- Keeps draughts off the sample tubes when the lid of a thermal cycler is shut.
- It is glued into a groove in the lid's underside, 159.6 x 121.6 mm outside, 4.8 mm wide and 0.5 mm deep, with 9.3 mm corner radius.
- With the lid latched, the groove's floor is 2.5 mm above a flat plastic deck. The deck's window, concentric with the groove, is 143.5 x 99.5 mm.
- Shutting the lid may take 60 N at the hand, 206 mm from the hinge. The gasket's centre is 114 mm from the hinge. Two friction hinges already need 2.4 N m, or 12 N at the hand, and the latch needs its share.
- A plate at up to 115 °C moves inside the loop, 9 mm away.
- Contact with moist air, water and 70% ethanol.
- One for each of 1,500 instruments a year.

Closing force decides this section. The seal has to bridge 2.5 mm reliably, yet leave enough of the 60 N to hinges and latch.

I make it 4 mm high, so it is squeezed by 1.5 mm and can follow an uneven deck. Only a narrow crest does the work: the section is 4.2 mm wide at its back and tapers over 2.8 mm to 0.6 mm. Sponge of 40 kPa at 30% squeeze presses with about 50 kPa here, at 1.5 / 4 = 38%. The taper acts like a strip about 2.2 mm wide and 531 mm long, which gives 0.05 x 2.2 x 531 = 58 N, or 58 x 114 / 206 = 32 N at the hand. With the hinges' 12 N that makes 44 N and leaves 16 N for the latch, whose hook is past its ramp before the loop is fully squeezed. A plain strip 4.2 mm wide would press with 0.05 x 4.2 x 531 = 112 N, or 62 N at the hand, which is more than the whole 60 N. The sponge's grade matters as much as its shape, so it has to be specified, together with the squeeze at which it is measured.

Silicone sponge withstands the nearby heat and the ethanol. A flat die can't cut the taper, so the loop is pressed in a mould. That parts at the back, which keeps flash off the sealing crest. The back fits the groove with 0.3 mm on each side, and silicone adhesive holds it there, as little else sticks to silicone.

The part in OpenSCAD (millimetres):

```openscad
// Lid gasket.

$fn = 96;

GASKET = [159, 121, 9];  // length, width, corner radius
GASKET_W = 4.2;
GASKET_T = 4;
GASKET_CREST = 0.6;
GASKET_RISE = 2.8;

flank = (GASKET_W - GASKET_CREST) / 2;
inner_r = GASKET[2] - GASKET_W;
eps = 0.01;

// Hull of the children placed at the four corner centres
module corner_hull() {
    hull()
        for (x = [-1, 1], y = [-1, 1])
            translate([x * (GASKET[0] / 2 - GASKET[2]), y * (GASKET[1] / 2 - GASKET[2]), 0])
                children();
}

module outer_body() {
    corner_hull() {
        cylinder(h = GASKET_RISE, r1 = GASKET[2] - flank, r2 = GASKET[2]);
        translate([0, 0, GASKET_RISE])
            cylinder(h = GASKET_T - GASKET_RISE, r = GASKET[2]);
    }
}

module opening() {
    translate([0, 0, -eps]) {
        corner_hull()
            cylinder(h = GASKET_T + 2 * eps, r = inner_r);
        // Inner flank, widening towards the crest
        corner_hull()
            cylinder(h = GASKET_RISE + eps,
                     r1 = inner_r + flank * (GASKET_RISE + eps) / GASKET_RISE,
                     r2 = inner_r);
    }
}

difference() {
    outer_body();
    opening();
}
```
